- Protects a quadcopter's motor pad in knocks and serves as its landing foot. Datum: the motor axis, angles anticlockwise from straight outboard, seen from above.
- The pad is 4 mm thick, with its underside 4 mm above the floor. Two horns with tips of 2.3 mm radius are centred 15.3 mm out at -7° and 14.7 mm out at 83°. A heel of 3 mm radius lies 6 mm out at 173°.
- The pad's strut, about 5.3 mm wide, leaves at 218°.
- Three M2 motor screws come up from below at -7°, 83° and 173°, on a 9 to 12 mm circle. Their heads are 1.3 mm high and must not touch the floor.
- It goes on from below without tools and stays on before the motor is fitted.
- Knocks reach 50 N.
- 6,000 a year of this hand.

It has to stretch on by hand and soak up knocks, so it is a shoe of 95 Shore A TPU. At 6,000 a year of each hand, moulding pays.

A rim follows the pad and its horns and stands 1.5 mm out from them. The inside is 0.2 mm a side smaller than the pad at the sole, so it grips before any motor screw is in. The rim stops 9.2 mm from the axis along the strut, where the shoe is open. A 0.3 mm lead-in at the top edge helps it over the pad.

The sole is 0.8 mm thick, with three slots for the whole range of motor circles, and the motor screws later clamp it. Under each horn is a skid, 7 by 3 mm at its root. It is 3.2 mm tall, which with the sole fills the 4 mm to the floor and keeps the 1.3 mm heads 1.9 mm clear.

The mould parts at the sole's underside. The rim has 1° of draft outside and 0.5° inside, and the skids taper by 10°.

The model, in CadQuery:

```python
"""Right-hand bumper. A soft shoe for the pad. Its origin is on the motor axis, on the sole's underside."""

import cadquery as cq
from math import asin, atan2, cos, degrees, radians, sin, tan

BOTTOM_Z = 2  # the frame stands on its bumpers' skids, with the lower screws' heads clear of the floor
BOTTOM_T = 2
ARM_T = 4
ARM_Z = BOTTOM_Z + BOTTOM_T
CLEAR_D = 2.2  # ISO 273, fine
MOTOR = cq.Vector(131 / 2, 94.5 / 2)
STACK_LARGE = 25.5
MID_POST = cq.Vector(21.25, STACK_LARGE / 2)
STRUT_ANGLE = degrees(atan2(MOTOR.y - MID_POST.y, MOTOR.x - MID_POST.x))
STRUT_TIP_W, STRUT_ROOT_W = 5.3, 6.8
SLOT_ANGLES = (STRUT_ANGLE - 45, STRUT_ANGLE + 45, STRUT_ANGLE + 135)
MOTOR_PCD_MIN, MOTOR_PCD_MAX = 9, 12  # standard M2 circles of 1404 to 1505 motors
SIDE_HORN_L, END_HORN_L = 15.3, 14.7
HORN_R, HORN_TAPER = 2.3, 9.5
HEEL_R, HEEL_TAPER = 3, 26
HORN_BLEND_R, HEEL_BLEND_R, NOTCH_R = 16, 2, 1.2
RIM_T = 1.5
RIM_NOTCH_R = 0.4
RIM_END = 9.2  # from the motor axis, along the strut
RIM_GRIP = 0.2  # stretch over the pad, a side
SOLE_T = 0.8
SKID_L, SKID_W, SKID_TAPER = 7, 3, 10  # feet under the horns, taller than the heads of the motor screws
DRAFT, GRIP_DRAFT = 1, 0.5  # for the moulds
LEAD_IN = 0.3


def polar(centre, length, angle):
    return cq.Vector(centre) + cq.Vector(length * cos(radians(angle)), length * sin(radians(angle)))


def heading(a, b):
    return degrees(atan2(b.y - a.y, b.x - a.x))


def flank(centre, radius, angle):
    return polar(centre, radius, angle - 90), angle


def tangent(first, second):
    """The flank from one circle to the next."""
    (a, ra), (b, rb) = first, second
    lean = (rb - ra) / (b - a).Length
    lean = round(lean) if abs(lean) > 1 - 1e-9 else lean
    return flank(a, ra, heading(a, b) - degrees(asin(lean)))


def blend(first, second, radius):
    """The circle that rounds the corner between two flanks."""
    (a, from_angle), (b, to_angle) = first, second
    a, b = polar(a, radius, from_angle + 90), polar(b, radius, to_angle + 90)
    run = (b - a).Length * sin(radians(to_angle - heading(a, b))) / sin(radians(to_angle - from_angle))
    return polar(a, run, from_angle), radius


def outline(circles, height):
    """The wire along the arcs of these circles and the tangents between them. The first circle is a bare corner."""
    ways = [tangent(a, b)[1] for a, b in zip(circles, circles[1:] + circles[:1])]
    end = circles[0][0]
    path = cq.Workplane("XY", origin=(0, 0, height)).moveTo(end.x, end.y)
    for (centre, radius), come, go in zip(circles[1:], ways, ways[1:]):
        start = polar(centre, radius, come - 90)
        if (start - end).Length > 1e-5:
            path = path.lineTo(start.x, start.y)
        end = polar(centre, radius, go - 90)
        if radius:
            turn = (go - come) % 360 if radius > 0 else -((come - go) % 360)
            path = path.threePointArc(polar(centre, radius, come + turn / 2 - 90), end)
    return path.close().val()


def strut_flanks(motor, grow=0):
    """The strut's edges: out to the motor, and back to the body."""
    tip, root = (motor, STRUT_TIP_W / 2 + grow), (motor - MOTOR + MID_POST, STRUT_ROOT_W / 2 + grow)
    return tangent(root, tip), tangent(tip, root)


def pad_circles(motor, grow=0, notch=NOTCH_R):
    """The motor pad with its two horns and its heel, grown all round."""
    side_angle, end_angle, heel_angle = SLOT_ANGLES
    side_horn = polar(motor, SIDE_HORN_L, side_angle), HORN_R + grow
    end_horn = polar(motor, END_HORN_L, end_angle), HORN_R + grow
    heel = polar(motor, MOTOR_PCD_MAX / 2, heel_angle), HEEL_R + grow
    out, back = strut_flanks(motor, grow)
    return [
        blend(out, flank(*side_horn, side_angle + HORN_TAPER), grow - HORN_BLEND_R),
        side_horn,
        blend(flank(*side_horn, side_angle + 180 - HORN_TAPER), flank(*end_horn, end_angle + HORN_TAPER), -notch),
        end_horn,
        blend(flank(*end_horn, end_angle + 180 - HORN_TAPER), flank(*heel, heel_angle + HEEL_TAPER), -notch),
        heel,
        blend(flank(*heel, heel_angle + 90 + HEEL_TAPER), back, grow - HEEL_BLEND_R),
    ]


def motor_slots(motor):
    slots = cq.Workplane("XY")
    for angle in SLOT_ANGLES:
        centre = polar(motor, (MOTOR_PCD_MIN + MOTOR_PCD_MAX) / 4, angle)
        slots = slots.pushPoints([centre]).slot2D((MOTOR_PCD_MAX - MOTOR_PCD_MIN) / 2 + CLEAR_D, CLEAR_D, angle)
    return slots


def pad_section(grow, notch, height):
    """The pad about the origin with a stub of the strut, as a section of the bumper."""
    out, back = strut_flanks(cq.Vector(), grow)
    stub = polar(cq.Vector(), -2 * RIM_END, STRUT_ANGLE), STRUT_ANGLE - 90
    return outline([blend(stub, out, 0), *pad_circles(cq.Vector(), grow, notch), blend(back, stub, 0)], height)


top, edge = SOLE_T + ARM_T, SOLE_T + ARM_T - LEAD_IN
lean, opening = edge * tan(radians(DRAFT)), ARM_T * tan(radians(GRIP_DRAFT))
outside = [(0, 0), (lean, edge), (lean + LEAD_IN, top)]
inside = [(-RIM_GRIP, SOLE_T), (opening - RIM_GRIP, edge), (opening - RIM_GRIP + LEAD_IN, top)]

shoe = cq.Solid.makeLoft([pad_section(RIM_T - less, RIM_NOTCH_R + less, z) for less, z in outside], True)
pocket = cq.Solid.makeLoft([pad_section(grow, NOTCH_R - grow, z) for grow, z in inside], True)

rim_end = cq.Plane(
    origin=polar(cq.Vector(), -RIM_END, STRUT_ANGLE),
    xDir=polar(cq.Vector(), 1, STRUT_ANGLE + 90),
    normal=polar((0, 0, -tan(radians(DRAFT))), 1, STRUT_ANGLE),
)
stub_end = cq.Workplane(rim_end).rect(4 * RIM_END, 4 * RIM_END).extrude(-2 * RIM_END)

skids = cq.Workplane("XY")
for angle, length in zip(SLOT_ANGLES, (SIDE_HORN_L, END_HORN_L)):
    centre = polar(cq.Vector(), length + HORN_R - SKID_L / 2, angle)
    skids = skids.pushPoints([centre]).slot2D(SKID_L, SKID_W, angle)
skids = skids.extrude(SOLE_T - ARM_Z, taper=SKID_TAPER)

bumper = (
    cq.Workplane(obj=shoe)
    .cut(cq.Workplane(obj=pocket))
    .cut(stub_end)
    .union(skids)
    .cut(motor_slots(cq.Vector()).extrude(SOLE_T))
)

result = bumper
```
